- Keeps the inner rings of two 6004 bearings apart on the shaft of a propeller motor.
- Shaft: 20 mm, ground.
- From the lower end of the lower bearing, that bearing fills 0 to 12 mm and the upper one 48 to 60.
- The inner rings' shoulders are 27 mm across. A fixed sleeve with a 38 mm bore surrounds the space and sets the outer rings equally far apart.
- It turns with the shaft at up to 2,800 rpm. An M8 end screw clamps both rings and this part with up to about 16 kN.
- Sealed bearings on both sides keep the space dry.
- 800 a year.

The bearings leave 48 - 12 = 36 mm, so that is the length it must have once clamped. It matters most: if it came out shorter than the outer sleeve, the end screw would press the balls along the shaft. Both ends are therefore turned square.

A plain ring is enough. The 20.2 mm bore slides over the ground shaft without scoring it. The 25 mm outside bears on the inner rings' shoulders, stays within their 27 mm, and clears the fixed sleeve by 6.5 mm all round.

The wall's section is π/4 x (25² - 20.2²) = 170 mm². At 16 kN it carries 94 MPa, well below the yield of 6061-T6, so strength does not call for steel. It is turned from tube, which leaves little to cut, and needs no coating in a dry space.

The length allows for the clamping. At 94 MPa and a modulus of 69,000 MPa the spacer shortens by 94 / 69,000 x 36 = 0.05 mm, while the end screw does not load the outer sleeve. At 36.00 mm it would end up 0.05 mm shorter than an equal sleeve, and the balls would be pressed. It is therefore drawn at 36.06 mm and turned to 0.05 to 0.07 mm more than the sleeve's length: 36.05 to 36.07 mm for a sleeve of 36.00 mm. Clamped with 16 kN, it is then level with the sleeve or up to 0.02 mm longer.

CAD program (build123d, mm):

```python
"""Inner spacer.

z = 0 is its own lower end, 12 mm above the lower end of the lower bearing.
BEARING_ZS gives the bearings' lower ends from a point 48 mm below the lower one; only their distance counts here.
"""

from build123d import *

BEARING_D, BEARING_BORE, BEARING_W, BEARING_ZS = 42, 20, 12, (48, 96)  # 6004-2RS; the shaft is k5
BOTTOM = (Align.CENTER, Align.CENTER, Align.MIN)
SPACERS = {"Inner spacer": (25, BEARING_BORE + 0.2), "Outer spacer": (BEARING_D - 0.2, 38)}
SPACER_L = BEARING_ZS[1] - BEARING_ZS[0] - BEARING_W
SQUEEZE = 0.06  # longer than the outer sleeve by this much, within 0.01, since the end screw shortens it by 0.05


def bush(outer, inner, length):
    with BuildPart() as piece:
        Cylinder(outer / 2, length, align=BOTTOM)
        Hole(inner / 2)
    return piece.part


result = bush(*SPACERS['Inner spacer'], SPACER_L + SQUEEZE)
```
